What the robot stands on: a sole under each metal foot plate, 1,200 a year.

Datum is the point of the plate's underside below the ankle; x is outward, y along the foot, mm. The plate reaches from x -23 to 35 and y ±47.5. Its corners are cut off, so that the ends are only 38 wide and the sides stop at y ±41.5. The floor is 4 below it. Four M2 screws come down through the plate at x -17 and 29, y ±40, and enter your piece by up to 2.8. Other screw heads hang up to 2.1 below the plate, anywhere between x -11 and 29 and y ±26; they mustn't touch the floor. The other foot is 7 away on the inner side.

The whole robot, 13.4 N, may stand on one sole, slide on it and land on it from a small hop. Smooth indoor floors. The screws get undone now and then.

The screw heads need room over most of the middle, so the sole is a rim: the foot's outline with a window of 47 x 70 mm. The heads hang 1.9 mm clear of the floor. The rim follows the plate's edge, since any width lost there would cost balance.

With flat faces and one thickness, it is profile-cut from 4 mm black ABS sheet. A mould would add nothing to such a shape. ABS wears instead of the floor and slides evenly.

The rim is 5.5 mm wide along the sides and 12.5 at the ends, where the screws are. They go into brass inserts, 3 mm long, melted into drilled holes from above, so the threads stand repeated use. The inserts end 1 mm above the floor, so they don't scratch it until the sole has worn that far.

The outline is the same at toe and heel, so one sole fits both feet when turned round.

The part in CadQuery (millimetres):

```python
"""Sole. z = 0 is the floor; the plate's underside, with the datum, lies at z = 4."""

import cadquery as cq

CORNER_R = 1.5
FOOT_IN, FOOT_OUT, FOOT_L, TOE_X, TOE_Y, SOLE_T = 23, 35, 95, 10, 6, 4
SOLE_HOLES = (46, 80)
INSERT_D = 3
SOLE_WINDOW = (47, 70)


def square(pitch_x, pitch_y):
    return [(i * pitch_x / 2, j * pitch_y / 2) for i in (-1, 1) for j in (-1, 1)]


def foot_outline():
    """The foot from above, with the outer side at +x."""
    half = [(FOOT_OUT, FOOT_L / 2 - TOE_Y), (FOOT_OUT - TOE_X, FOOT_L / 2), (TOE_X - FOOT_IN, FOOT_L / 2), (-FOOT_IN, FOOT_L / 2 - TOE_Y)]
    return half + [(x, -y) for x, y in half[::-1]]


def sole_holes():
    return [(x + (FOOT_OUT - FOOT_IN) / 2, y) for x, y in square(*SOLE_HOLES)]


# the screw heads under the foot lie inside the rim
window = (
    cq.Workplane("XY")
    .center((FOOT_OUT - FOOT_IN) / 2, 0)
    .rect(*SOLE_WINDOW)
    .extrude(SOLE_T)
    .edges("|Z")
    .fillet(SOLE_T)
)

sole = (
    cq.Workplane("XY")
    .polyline(foot_outline())
    .close()
    .extrude(SOLE_T)
    .edges("|Z")
    .fillet(2 * CORNER_R)
    .faces(">Z")
    .workplane(origin=(0, 0, SOLE_T))
    .pushPoints(sole_holes())
    .hole(INSERT_D)
    .cut(window)
)

result = sole
```
